A field robot keeps its computer and its control board under a cover in the nose. Design what carries them. Five robots are built a year.

Positions in mm from the robot's centreline (x) and from the front plate's inner face, rearward (y):

- Four posts with M5 threads, 20 high, at x ±146, y 13 and 37. Behind y 48 there is no shelf to stand on.
- Computer, 110 x 105 x 46, 0.65 kg, middle at x 77, y 61; M4 ears at x 16 and 138. It is cooled through its case.
- Control board, 120 x 80, with M3 holes 111 x 71 apart round x -78, y 50. It must stand at least 8 clear.
- A sensor's lead comes up at x 0, y 20, and needs a 14 hole with a bush.
- Damp air leaves through slots in the shelf, under the front edges of board and computer.
- The part goes in from above, before the mast is fitted, between side lips 326 apart. The front plate has a lip too, which reaches to y 12, and to y 47 with a tab at x 0; 97 are free between the posts and that tab's nut.
- Plugs need about 50 free above the computer, and the cover is 104 above the posts. From y 94 rearward a ledge of the mast's foot lies 100 above them, and single screws reach down to 97.

A flat plate low on the posts does it all: 3 mm 5052-H32, laser cut, with no bends.

- At 312 x 110 mm it passes between the side lips. It comes down 50 mm behind its place, which clears the front plate's tab by 8 mm, and then slides forward over the posts. Above the computer 104 - 3 - 46 = 55 mm remain for plugs, with 51 mm under the ledge and 48 mm under the lowest screw, which is still about what they need.
- It overhangs the rear posts, since the shelf ends there. The computer's weight acts 24 mm behind them: 6.4 N x 24 mm = 0.15 N m, which is little for a plate of this width and thickness.
- Under the computer an 80 x 65 mm window lets air reach its case. Under the board the plate stays closed and shields it from the outlet slots.
- The board's four holes are 4.2 mm for pressed-in standoffs, drilled after cutting. The computer's holes take M4 clinch nuts, so its screws are worked from above only.
- The 14 mm hole lies straight above the sensor's lead.

The part in build123d (millimetres):

```python
"""Nose tray. It lies low, to leave room for the computer's plugs, and shields the control board from the air outlets.

Here y = 0 lies 415 behind the front plate's inner face, and y points rearward; the underside lies on z = 0."""

from build123d import *

CLEAR = {2: 2.3, 2.5: 2.8, 3: 3.4, 4: 4.5, 5: 5.5, 6: 6.6, 8: 9}
CLINCH = {3: (4.2, 6.3, 1.5), 4: (5.4, 7.9, 2), 5: (6.4, 8.7, 2), 6: (8.7, 11, 4)}  # shank, body, height
PLATE = 3
LIDAR_Y = -395
NOSE_TRAY_HALF, NOSE_TRAY_Y = 156, (-410, -300)
NOSE_POSTS = [(s * 146, y) for y in (-402, -378) for s in (-1, 1)]
NOSE_UNITS = {"Computer": ((77, -354), (110, 105, 46))}  # middle on the tray, size
UNIT_EAR = 6
STANDOFF_D = 4.2
BOARD_AT = (-78, -365)
BOARD_HOLES = (111, 71)
DUCT_D = 14


def corners(size):
    return [(x * size[0] / 2, y * size[1] / 2) for x in (-1, 1) for y in (-1, 1)]


def ear_screws(units):
    return [(x + s * (size[0] / 2 + UNIT_EAR), y) for (x, y), size in units.values() for s in (1, -1)]


BOARD_SCREWS = [(BOARD_AT[0] + x, BOARD_AT[1] + y) for x, y in corners(BOARD_HOLES)]


def tray(t, half, ends, posts, units, *holes):
    with BuildPart() as plate:
        with BuildSketch():
            with Locations((0, sum(ends) / 2)):
                RectangleRounded(2 * half, ends[1] - ends[0], 8)
            for spots, d in ((posts, CLEAR[5]), (ear_screws(units), CLINCH[4][0]), *holes):
                with Locations(*spots):
                    Circle(d / 2, mode=Mode.SUBTRACT)
            for middle, (length, width, _) in units.values():
                if width > 60:  # air for the undersides of the large units
                    with Locations(middle):
                        RectangleRounded(length - 30, width - 40, 8, mode=Mode.SUBTRACT)
        extrude(amount=t)
    return plate.part


result = tray(PLATE, NOSE_TRAY_HALF, NOSE_TRAY_Y, NOSE_POSTS, NOSE_UNITS, (BOARD_SCREWS, STANDOFF_D), ([(0, LIDAR_Y)], DUCT_D))
```
